The left end of a wafer slide's housing needs a part that closes it, holds the slide's end stop and gives the covers something to screw to. Measure from the bottom front corner of the housing's end face: y back, z up, in mm.

- End face: 29.5 deep up to z 59, then 22 deep up to z 76. It has M3 threads at y/z 8/5, 22/5 and 16/70.
- Stop: an M4 bolt with a urethane tip, at y 13, z 89.5, adjustable along its axis. The slide can push it outward with 90 N.
- Front strip, lying on the plane y 0: one M2.5 screw at z 82.
- Rear cover, 1.5 sheet on the plane y 29.5: M2.5 screws at z 14, 48 and 82. It folds forward over the top, with its underside at z 95.5 and a 1.5 inside bend.

The covers' holes lie 2.5 outside the end face, and the covers end at 5. Cleanroom, 60 a year.

This plate closes the housing, but the stop sets its strength, because the stop sits 19.5 mm above the highest screw. It is milled from 6061 aluminium, 5 mm thick, and black anodised.

At that screw the bending moment is 90 x 19.5 = 1760 N mm. Leaving out the 6 mm width of the counterbore, the section is 23.5 x 5² / 6 = 98 mm³, so the stress is about 18 MPa.

The 5 mm also gives the stop bolt five millimetres of M4 thread, and leaves 1.25 mm of metal on each side of the covers' M2.5 threads in the edges. It ends level with the covers. The three M3 heads are sunk 3.2 mm, so they do not stand out of the end.

The plate is 95.2 mm high, which leaves 0.3 mm under the rear cover's fold. Its upper rear corner has a 2 mm radius to pass the cover's 1.5 mm inside bend.

CAD program (build123d, mm):

```python
"""Left end plate. y and z start at the bottom front corner of the housing's end face; x runs right from the middle of the plate, so that face lies at x 2.5."""

import math
from functools import cache
from typing import NamedTuple
from build123d import *

FRONT, BACK = Vector(0, -1, 0), Vector(0, 1, 0)
RIGHT = Vector(1, 0, 0)
BOTH = (-1, 1)
CUT = Mode.SUBTRACT
CAP = "ISO4762"
PAN = "ISO7045"
SUNK = "ISO10642"
PITCH = {2: 0.4, 2.5: 0.45, 3: 0.5, 4: 0.7, 5: 0.8, 6: 1, 10: 1}
CLEARANCE = {2: 2.4, 2.5: 2.9, 3: 3.4, 4: 4.5, 5: 5.5, 6: 6.6}
COUNTERBORE = {3: 6, 4: 8, 5: 9.5, 6: 11}
WASHER = {3: (3.2, 7, 0.5), 4: (4.3, 9, 0.8), 5: (5.3, 10, 1), 6: (6.4, 12, 1.6)}
GUIDE_H = 10
SHOULDER = 1  # the milled edge that each rail lies against
COVER_T = 1.5
STRIP_T = 3
FOLD_GAP, FOLD_R = 0.3, 2  # under a cover's fold, and the corner that it passes


class Screws(NamedTuple):
    """A set of like screws. seats: where heads or washers bear; out: the way the heads face; grip: from there to the tapped piece."""

    kind: str
    m: float
    length: float
    out: Vector
    seats: list
    grip: float
    washer: bool = False

    @property
    def lift(self):
        return WASHER[self.m][2] if self.washer else 0


def facing(way, points):
    """A place at each point, with its z along way."""
    return [Location(Plane(Vector(p), x_dir=BACK if abs(way.X) > 0.99 else RIGHT - way * way.X, z_dir=way)) for p in points]


def moved(points, by):
    return [Vector(p) + by for p in points]


def spot(place, *point):
    return (place * Pos(*point)).position


REACH, HOME = 190, 4  # the slide's travel to the left and to the right
LOWER_AT, LOWER_L, LOWER_W, LOWER_H = Vector(0, 5, 101.5), 374, 31, 97
BODY_H = 77
END_T = 5
BODY_L, BODY_W = LOWER_L - 2 * END_T, LOWER_W - COVER_T
END_PLATE_HOLES = [(8, 5), (22, 5), (16, 70)]
END_PLATE_SCREWS = [Screws(CAP, 3, 6, RIGHT * s, moved([(s * (BODY_L / 2 + 1.8), y, z) for y, z in END_PLATE_HOLES], LOWER_AT), 1.8) for s in BOTH]
END_PLATE_AT = [LOWER_AT + RIGHT * s * (LOWER_L - END_T) / 2 for s in BOTH]
STRIP_SCREWS = Screws(PAN, 2.5, 8, FRONT, moved(END_PLATE_AT, Vector(0, -STRIP_T, BODY_H + 5)), STRIP_T)
REAR_COVER_SCREWS = Screws(PAN, 2.5, 6, BACK, [p + (0, LOWER_W, z) for p in END_PLATE_AT for z in (14, 48, 82)], COVER_T)
SLIDE_RAIL = Location(LOWER_AT + (0, 13, BODY_H - SHOULDER))
SADDLE_AT = spot(SLIDE_RAIL, (REACH - HOME) / 2, 0, GUIDE_H)
SADDLE_L = 126
SLIDE_STOPS = [Vector(s * (SADDLE_L + REACH + HOME) / 2, SADDLE_AT.Y, SADDLE_AT.Z + 3.5) for s in BOTH]


def span(size, middle=0):
    return middle - size / 2, middle + size / 2


def disc(d, z0, z1, mode=Mode.ADD):
    with Locations((0, 0, (z0 + z1) / 2)):
        Cylinder(d / 2, abs(z1 - z0), mode=mode)


def outline(corners, plane=Plane.XY):
    """A sketch through corners (u, v) or (u, v, radius)."""
    clockwise = sum(a[0] * b[1] - a[1] * b[0] for a, b in zip(corners, corners[1:] + corners[:1])) < 0
    with BuildSketch(plane) as sketch:
        Polygon(*[c[:2] for c in (corners[::-1] if clockwise else corners)], align=None)
        for u, v, radius in (c for c in corners if len(c) > 2):
            fillet(sketch.vertices().sort_by_distance((u, v, 0))[0], radius)
    return sketch.sketch


def along_x(corners, xs, mode=Mode.ADD):
    extrude(outline(corners, Plane.YZ.offset(min(xs))), abs(xs[1] - xs[0]), dir=RIGHT, mode=mode)


def turned(profile, mode=Mode.ADD):
    revolve(outline(profile, Plane.XZ), Axis.Z, mode=mode)


@cache
def drill_shape(d, depth):
    with BuildPart() as tool:
        turned([(0, 0), (d / 2, 0), (d / 2, -depth), (0, -depth - 0.3 * d)])
    return tool.part


def bore(way, points, d, depth):
    """Flat-bottomed or through holes, from a face that looks along way."""
    with Locations(*facing(way, points)):
        disc(d, -depth, 0, CUT)


def drill(way, points, d, depth):
    with Locations(*facing(way, points)):
        add(drill_shape(d, depth), mode=CUT)


def tap(way, points, m, depth, through=False):
    bore(way, points, m, depth)
    if not through:
        drill(way, points, m - PITCH[m], depth + 2 * PITCH[m])


def pass_screws(screws, origin, sunk=0):
    """Clearance holes for a set of screws, counterbored up from their seats by sunk."""
    seats = moved(screws.seats, -origin)
    bore(screws.out, seats, CLEARANCE[screws.m], screws.grip)
    if sunk:
        bore(-screws.out, seats, COUNTERBORE[screws.m], sunk)
    if screws.kind == SUNK:
        drill_point = Align.CENTER, Align.CENTER, Align.MAX
        with Locations(*facing(screws.out, seats)):
            Cone(screws.m / 2, 1.12 * screws.m, 0.62 * screws.m, align=drill_point, mode=CUT)


def take_screws(screws, origin, through=0):
    """Tapped holes for a set of screws: blind, or through a wall that thick."""
    depth = through or math.ceil(2 * (screws.length - screws.lift - screws.grip + 1.5 * PITCH[screws.m])) / 2
    tap(screws.out, moved(screws.seats, -origin - screws.out * screws.grip), screws.m, depth, bool(through))


side = 0

origin, height = END_PLATE_AT[side], LOWER_H - COVER_T - FOLD_GAP
stop = SLIDE_STOPS[side] - origin
with BuildPart() as plate:
    along_x([(0, 0), (BODY_W, 0), (BODY_W, height, FOLD_R), (0, height)], span(END_T))
    pass_screws(END_PLATE_SCREWS[side], origin, END_T)
    take_screws(STRIP_SCREWS, origin)
    take_screws(REAR_COVER_SCREWS, origin)
    tap(RIGHT, [(END_T / 2, stop.Y, stop.Z)], 4, END_T, True)

result = plate.part
```
